Design the lower half of a drone's battery lid. It is taken off by hand at every battery change, in rain and frost. Datum: the top of the battery tray, on its axis, z up.

The tray's plate is 2 mm thick, with keyholes at radius 95 mm: a 10 mm entry, then a slot 6.5 mm wide. The locked positions are at 45, 145, 235 and 325°. Ramps under the entries draw the lid down as it turns, sprung detents in the tray hold it when locked, and a mark on the tray at 112.5° shows that position. A foam ring, 2 mm thick, covers radius 110.3 to 114 and should be squeezed to 1.35.

The packs' tops are at z 3.6, with ridges up to 5.8. A soft pad and spring contacts push up in the middle with a few newtons. The contact, 10 x 7 mm, sits on the axis, turned 45°.

On top go satellite antennas and a sealed dome of 113 mm radius, held by M2.5 screws at radius 107, at 30° and every quarter turn. 200 a year.

Frost and daily handling call for a tough plastic, so the base is moulded in polycarbonate.

It is a shallow dish. The floor is 1.8 mm thick, with its underside at z 6.2, 0.4 mm above the packs' ridges. A 2 mm rim comes down to 1.35 mm above the tray and presses the foam to that height.

Four studs, about 6 mm across at their ends, reach 2 mm below the datum, just through the tray's plate. Each takes a screw and a broad washer, which hook under the slot. The foam pushes the lid up against these washers, so the stud's length sets the squeeze. Since one angle is out of step, the lid locks in one position.

Bosses 5.5 mm deep hold threaded inserts for the dome. The contact drops into a 10.2 x 7.2 mm opening. A 2 mm hole lets the dome breathe into the battery space, so that warming air doesn't strain its seal. If the lid lies upside down in the rain, water can run into a bare hole, or be sucked in as the dome cools, and reach the antennas. So a self-adhesive vent membrane, 19 mm across, covers the hole: it lets air through and keeps water out. It is stuck on top of the floor before the dome goes on, and the floor is left flat and clear there.

The model, in build123d:

```python
"""Lid base."""

import math
from build123d import *

ADD = Mode.ADD
CUT = Mode.SUBTRACT


def polar(r, angle):
    return r * math.cos(math.radians(angle)), r * math.sin(math.radians(angle))


def ring_of(count, diameter, start=0):
    return [polar(diameter / 2, start + 360 * k / count) for k in range(count)]


def slope(angle):
    return math.tan(math.radians(angle))


DRAFT = 0.6
SEAL_GAP = 1.35
TRAY_WALL = 2
LID_R = 114
LID_H = 8
LID_WALL = 1.8
DOME_SCREW_R = 107
DOME_SCREW_ANGLE = 30
DOME_SCREWS = ring_of(4, 2 * DOME_SCREW_R, DOME_SCREW_ANGLE)
STUD_R = 95
STUD_ANGLES = (45, 145, 235, 325)
STUD_DROP = TRAY_WALL
STUDS = [polar(STUD_R, angle) for angle in STUD_ANGLES]
LID_CONTACT_HOLE = (10.2, 7.2, 1)
INDEX_ANGLE = 112.5
CENTRE = [(0, 0)]


def turned(points, mode=ADD, on=Plane.XY, spots=CENTRE):
    """Revolves a closed outline of (diameter, z) about the plane's normal, at each spot."""
    solid = Solid.revolve(Face(Wire.make_polygon([(d / 2, 0, z) for d, z in points])), 360, Axis.Z)
    add([on.location * Pos(x, y) * solid for x, y in spots], mode=mode)


def posts(spots, d, z0, z1, mode=ADD, draft=0, on=Plane.XY):
    """Round bosses, d across at z0 and narrowing toward z1 by the draft."""
    end = d - 2 * abs(z1 - z0) * slope(draft)
    turned([(0, z0), (d, z0), (end, z1), (0, z1)], mode, on, spots)


def holes(spots, d, z0, z1, draft=0, on=Plane.XY):
    posts(spots, d, z0, z1, CUT, draft, on)


def prism(sketch, z0, z1, mode=ADD, draft=0, on=Plane.XY):
    extrude(on.offset(z0) * sketch, amount=z1 - z0, taper=draft, mode=mode)


def oblong(w, l, r=0, at=(0, 0), turn=0):
    with BuildSketch() as outline:
        with Locations(at):
            RectangleRounded(w, l, r, rotation=turn) if r else Rectangle(w, l, rotation=turn)
    return outline.sketch


def slab(w, l, r, z0, z1, mode=ADD, at=(0, 0), draft=0, turn=0, on=Plane.XY):
    """A block with round corners, w x l at z0 and narrowing toward z1 by the draft."""
    if draft:
        less = abs(z1 - z0) * slope(draft)
        far = oblong(w - 2 * less, l - 2 * less, r and max(r - less, 0.2), at, turn)
        loft([on.offset(z0) * oblong(w, l, r, at, turn), on.offset(z1) * far], ruled=True, mode=mode)
    else:
        prism(oblong(w, l, r, at, turn), z0, z1, mode, on=on)


under = LID_H - LID_WALL
with BuildPart() as base:
    turned([(0, under), (2 * LID_R - 6.4, under), (2 * LID_R - 4.4, under - 1), (2 * LID_R - 4, SEAL_GAP), (2 * LID_R, SEAL_GAP),
            (2 * LID_R - 0.2, 4), (2 * LID_R - 1.2, 4.3), (2 * LID_R - 1.4, LID_H), (0, LID_H)])
    # bosses for the dome's inserts and the bayonet's studs
    for k, spot in enumerate(DOME_SCREWS):
        angle = DOME_SCREW_ANGLE + 90 * k
        slab(9.4, 7.4, 3, under + 0.5, 2.5, at=polar(DOME_SCREW_R + 1, angle), turn=angle, draft=1)
    holes(DOME_SCREWS, 3.5, 2.5, LID_H)
    posts(STUDS, 6.2, under, -STUD_DROP, draft=DRAFT)
    holes(STUDS, 2.45, -STUD_DROP, under)
    # the contact's seat, a breather for the dome (a 19 mm vent membrane is stuck over it, on top), and an index rib
    slab(*LID_CONTACT_HOLE, under, LID_H, CUT, turn=45)
    holes([(0, 60)], 2, under, LID_H)
    slab(1.6, 1.2, 0, SEAL_GAP, 3.8, at=polar(LID_R - 0.3, INDEX_ANGLE), draft=1, turn=INDEX_ANGLE)

result = base.part
```
